At each end of a belt-driven axis (4,000 pieces a year) a housing holds a flanged pulley, 31.5 mm across and 31 wide, whose axle lies 32.5 mm out from the profile's end and 23.5 mm above the bed, in two bearings of 28 x 7 mm, 35 mm apart, under 780 N of belt pull toward the profile. It bolts to M4 threads 88 mm apart at 46 mm high and 64 mm at 6.5 mm, with dowels 44 mm apart, grips a 76 mm cover strip, its end corners cut off by 4 mm, that enters 15.5 mm at 50 mm, and holds two rubber stops in 6 mm holes, 49 mm apart at 38 mm. A motor kit with a 38 mm spigot and four M5 screws on 36 x 29 mm fits either side, 51 mm from the middle, and the slide overruns the profile's end by 2.5 mm above 51.5 mm.

The belt needs a deep pocket and the bearings need thick walls round it, so I sand cast the housing in A356 with a core for the pocket. A pattern is affordable at 4,000 a year.

The flanges are wider than the bearing bore, so the pulley has to enter from the profile's side. The pocket is 34 mm wide and 35 high for that. Both bearing seats are bored in one pass to keep them in line, and grooves for circlips hold the outer rings.

The lower screw holes pass 17 mm under the axle, which leaves 0.75 mm of wall below the 28 mm bore.

A 2.2 mm slot takes the strip and a clamp, pressed down by two M4 set screws from above. The top edge is cut back 4.5 mm, so the slide stops 2 mm short of it. The underside stands 1.2 mm off the bed, so only the profile rests there.

CAD program (CadQuery, mm):

```python
"""Pulley housing."""

import math
import cadquery as cq

SIDES = (1, -1)
PITCH = {3: 0.5, 4: 0.7, 5: 0.8}
CLEAR = {3: 3.4, 4: 4.5}  # ISO 273, medium
DOWEL_D, DOWEL_L = 4, 12  # ISO 2338
DOWEL_SLIP = DOWEL_D + 0.02
DOWEL_SEAT = DOWEL_L / 2 + 0.5
DOWEL_SLOT_L = DOWEL_SLIP + 1  # the second dowel of a pair goes into a slot, so that their pitch needn't match
BEARING_D = 28
BEARING_W = 7
CLIP_GROOVE_D = 29.4
CLIP_GROOVE_W = 1.3
PROFILE_H = 50
END_SCREWS = [(side * y, z) for y, z in ((44, 46), (32, 6.5)) for side in SIDES]
END_DOWELS = [(side * 22, 6.5) for side in SIDES]
BELT_W = 25
PULLEY_W = BELT_W + 1
FLANGE_T = 2.5
FLANGE_Y = PULLEY_W / 2 + FLANGE_T
SHAFT_COLLAR_L = 2
BEARING_Y = FLANGE_Y + SHAFT_COLLAR_L
CLIP_Y = BEARING_Y + BEARING_W
HOUSING_L, HOUSING_W, HOUSING_Z0, HOUSING_H = 61, 102, 1.2, 56.5
AXLE_X, AXLE_Z = 32.5, 23.5
CREST_X, TOP_FALL = 8.5, 3  # the top falls by this angle from its crest
NOSE_X, NOSE_Z = 48, 50.8  # where the nose begins, and its height at the end
MOUTH_X, MOUTH_H = 4.5, 2.2  # where the strip goes in
BEVEL_Y, BEVEL_Z = 2.7, 4  # along the top edges
CORNER_X, CORNER_Y = 3.3, 2.8  # the upright edges at the end
HEEL_X, HEEL_Y, HEEL_Z = 46.5, 35, 12.5  # the lower outer corners
CHEEK_X, CHEEK_Z, CHEEK_IN = 13, 40, 2.8  # the facets that follow the profile's flanks
PANEL_W, PANEL_H, CROWN = 75, 25, 5  # the oval on the end, and the angle at which the end falls away from it
BROW = 3  # the facets on the nose's corners
HOUSING_R, FACET_R, NOSE_R = 1, 4, 20
SPIGOT_D, SPIGOT_DEEP, LEAD_IN = 38, 12, 0.3  # centring bore H7 for the motor kit
MOTOR_HOLES = [(AXLE_X + a * 18, AXLE_Z + b * 14.5) for a in SIDES for b in SIDES]  # M5
MOTOR_THREAD = 9
SNAP_D, SNAP_W, SNAP_DEEP = 39, 2, 9  # groove for a plastic cap that snaps into the centring bore where no motor kit sits
POCKET_W, POCKET_R, POCKET_FILLET = 34, 17.5, 3  # the flanged pulley goes in here
END_SINK_D, END_SEAT_X = 8.2, 55
STRIP_SCREW_X = 12.5
STRIP_SCREW_Y = 32.5
STRIP_SLOT_R, STRIP_SLOT_X, STRIP_SLOT_Y = 25, -6, 22  # a slitting saw's radius and path
BUFFERS = [(side * 24.5, 38) for side in SIDES]
BUFFER_HOLE_D = 6
BUFFER_STEM = 6
STRIP_T = 0.1
STRIP_Z = PROFILE_H - STRIP_T


def bores(plane, points, d, deep, point=False):
    """Plain holes, to be cut along the workplane's normal; point: they end in a drill's cone."""
    tip = d / 2 * math.tan(math.radians(20)) if point else 0
    hole = (
        cq.Workplane("XZ")
        .polyline([(0, 0), (d / 2, 0), (d / 2, deep), (0, deep + tip)])
        .close()
        .revolve(360, (0, 0), (0, 1))
        .val()
    )
    return plane.pushPoints(points).eachpoint(lambda loc: hole.moved(loc), True)


def tap_drill_depth(size, deep):
    return deep + 3 * PITCH[size]


def trim(body, a, b, c):
    """Cuts off what lies beyond the plane through three points, seen from the pulley."""
    a, b, c = cq.Vector(a), cq.Vector(b), cq.Vector(c)
    normal = (b - a).cross(c - a)
    outward = normal * math.copysign(1, normal.dot(a - cq.Vector(AXLE_X, 0, AXLE_Z)))
    return body.cut(cq.Workplane(cq.Plane(a, normal=outward)).rect(500, 500).extrude(200))


def creases(body):
    """The edges at which two faces meet at an angle."""
    found = []
    for e in body.edges().vals():
        pair = e.ancestors(body.val(), "Face").Faces()
        middle = e.positionAt(0.5)
        if len(pair) == 2 and math.degrees(pair[0].normalAt(middle).getAngle(pair[1].normalAt(middle))) > 2:
            found.append(e)
    return found


def housing_body():
    """The outside as cast, running on past both sides and past the face toward the profile."""
    y, end, past = HOUSING_W / 2, HOUSING_L, 5
    nose_z = HOUSING_H - (NOSE_X - CREST_X) * math.tan(math.radians(TOP_FALL))
    top = [(CREST_X, HOUSING_H), (NOSE_X, nose_z), (end, NOSE_Z)]
    facets = [[(xa, y - BEVEL_Y, za), (xb, y - BEVEL_Y, zb), (xa, y, za - BEVEL_Z)] for (xa, za), (xb, zb) in zip(top, top[1:])]
    facets += [[(end - CORNER_X, y, 0), (end - CORNER_X, y, 1), (end - 1, y - CORNER_Y, 0)],
               [(HEEL_X, y, HOUSING_Z0), (end, y, HEEL_Z), (end, HEEL_Y, HOUSING_Z0)],
               [(0, y, CHEEK_Z), (CHEEK_X, y, HOUSING_H - BEVEL_Z), (0, y - CHEEK_IN, PROFILE_H)]]
    brow = [(NOSE_X - BROW, y - BEVEL_Y, nose_z), (end, y - BEVEL_Y - BROW, NOSE_Z), (end, y, NOSE_Z - BEVEL_Z - BROW / 4)]

    body = (
        cq.Workplane("XZ", origin=(0, y + past, 0))
        .polyline([(-past, HOUSING_Z0), (end, HOUSING_Z0), *top[::-1], (CREST_X - past, HOUSING_H - past), (-past, HOUSING_H - past - 0.5)])
        .close()
        .extrude(2 * (y + past))
    )
    for facet in facets:
        for side in SIDES:
            body = trim(body, *[(a, side * b, c) for a, b, c in facet])
    body = body.edges().filter(lambda e: abs(e.Center().x - NOSE_X) < 0.01 and e.Center().z > AXLE_Z).fillet(NOSE_R)
    for side in SIDES:
        body = trim(body, *[(a, side * b, c) for a, b, c in brow])

    # the end falls away all round the oval panel
    fall = HOUSING_H * math.tan(math.radians(CROWN))
    foot = cq.Workplane("YZ", origin=(end - fall, 0, AXLE_Z))
    wide = (PANEL_W + 2 * HOUSING_H, PANEL_H + 2 * HOUSING_H)
    shank = foot.slot2D(*wide).extrude(-2 * end)
    crown = (
        cq.Workplane("YZ", origin=(end - fall, 0, AXLE_Z))
        .slot2D(*wide)
        .workplane(offset=fall)
        .slot2D(PANEL_W, PANEL_H)
        .loft(ruled=True)
        .union(shank)
    )
    body = body.intersect(crown)

    def blends():
        return [e for e in creases(body) if abs(e.positionAt(0.5).y) < y + past - 0.1 and MOUTH_X < e.positionAt(0.5).x < end - 0.1]

    long_edges = [e for e in blends() if max(abs(v.Y) for v in e.Vertices()) > y + past - 0.1 and min(v.Z for v in e.Vertices()) > HOUSING_Z0 + 0.1]
    body = body.newObject(long_edges).fillet(FACET_R)
    return body.newObject(blends()).fillet(HOUSING_R)


def belt_pocket():
    """Cored, from beyond the face toward the profile to round the pulley."""
    return (
        cq.Workplane("XZ", origin=(0, POCKET_W / 2, AXLE_Z))
        .slot2D(2 * AXLE_X + 2 * POCKET_R, 2 * POCKET_R)
        .extrude(POCKET_W)
        .faces("|Y")
        .edges()
        .fillet(POCKET_FILLET)
    )


def bearing_bore():
    """From the middle out to one flank: bearing seat, clip groove, centring bore and snap groove, with lead-ins."""
    flank = HOUSING_W / 2
    seat, snap = flank - SPIGOT_DEEP, flank - SNAP_DEEP
    bearing_r, clip_r, spigot_r, snap_r = BEARING_D / 2, CLIP_GROOVE_D / 2, SPIGOT_D / 2, SNAP_D / 2
    return (
        cq.Workplane("XY", origin=(AXLE_X, 0, AXLE_Z))
        .polyline([
            (0, 0),
            (bearing_r, 0),
            (bearing_r, CLIP_Y),
            (clip_r, CLIP_Y),
            (clip_r, CLIP_Y + CLIP_GROOVE_W),
            (bearing_r, CLIP_Y + CLIP_GROOVE_W),
            (bearing_r, seat - LEAD_IN),
            (bearing_r + LEAD_IN, seat),
            (spigot_r, seat),
            (spigot_r, snap - SNAP_W),
            (snap_r, snap - SNAP_W),
            (snap_r, snap),
            (spigot_r, snap),
            (spigot_r, flank - LEAD_IN),
            (spigot_r + LEAD_IN, flank),
            (0, flank),
        ])
        .close()
        .revolve(360, (0, 0), (0, 1))
    )


housing = (
    housing_body()
    .intersect(cq.Workplane("XY").box(HOUSING_L, HOUSING_W, HOUSING_H, centered=(False, True, False)))
    .cut(belt_pocket())
)

# mouth
housing = housing.cut(
    cq.Workplane("XY", origin=(0, 0, STRIP_Z)).box(2 * MOUTH_X, HOUSING_W, HOUSING_H, centered=(True, True, False))
)
# slot for the strip and its clamp
housing = housing.cut(
    cq.Workplane("XY", origin=(STRIP_SLOT_X, 0, STRIP_Z))
    .slot2D(2 * STRIP_SLOT_Y + 2 * STRIP_SLOT_R, 2 * STRIP_SLOT_R, 90)
    .extrude(MOUTH_H)
)

flank = cq.Workplane("XZ", origin=(0, HOUSING_W / 2, 0))
for tool in (
    bearing_bore(),
    bores(flank, MOTOR_HOLES, 5 - PITCH[5], tap_drill_depth(5, MOTOR_THREAD), point=True),
    bores(flank, MOTOR_HOLES, 5, MOTOR_THREAD),
):
    housing = housing.cut(tool).cut(tool.mirror("XZ"))

housing = housing.cut(
    cq.Workplane("XY", origin=(0, 0, HOUSING_H))
    .pushPoints([(STRIP_SCREW_X, side * STRIP_SCREW_Y) for side in SIDES])
    .circle(4 / 2)
    .extrude(-(HOUSING_H - STRIP_Z - 1))
)

face = cq.Workplane("YZ")
housing = (
    housing
    .cut(bores(face, END_SCREWS, CLEAR[4], HOUSING_L))
    .cut(bores(cq.Workplane("YZ", origin=(END_SEAT_X, 0, 0)), END_SCREWS, END_SINK_D, HOUSING_L))
    # where a pair of dowels slips in: a reamed hole, and a slot that points at it
    .cut(bores(face, END_DOWELS, DOWEL_D - 0.2, DOWEL_SEAT + 1, point=True))
    .cut(bores(face, END_DOWELS[:1], DOWEL_SLIP, DOWEL_SEAT))
    .cut(cq.Workplane("YZ").pushPoints(END_DOWELS[1:]).slot2D(DOWEL_SLOT_L, DOWEL_SLIP).extrude(DOWEL_SEAT))
    .cut(bores(face, BUFFERS, BUFFER_HOLE_D, BUFFER_STEM + 1, point=True))
)

result = housing
```
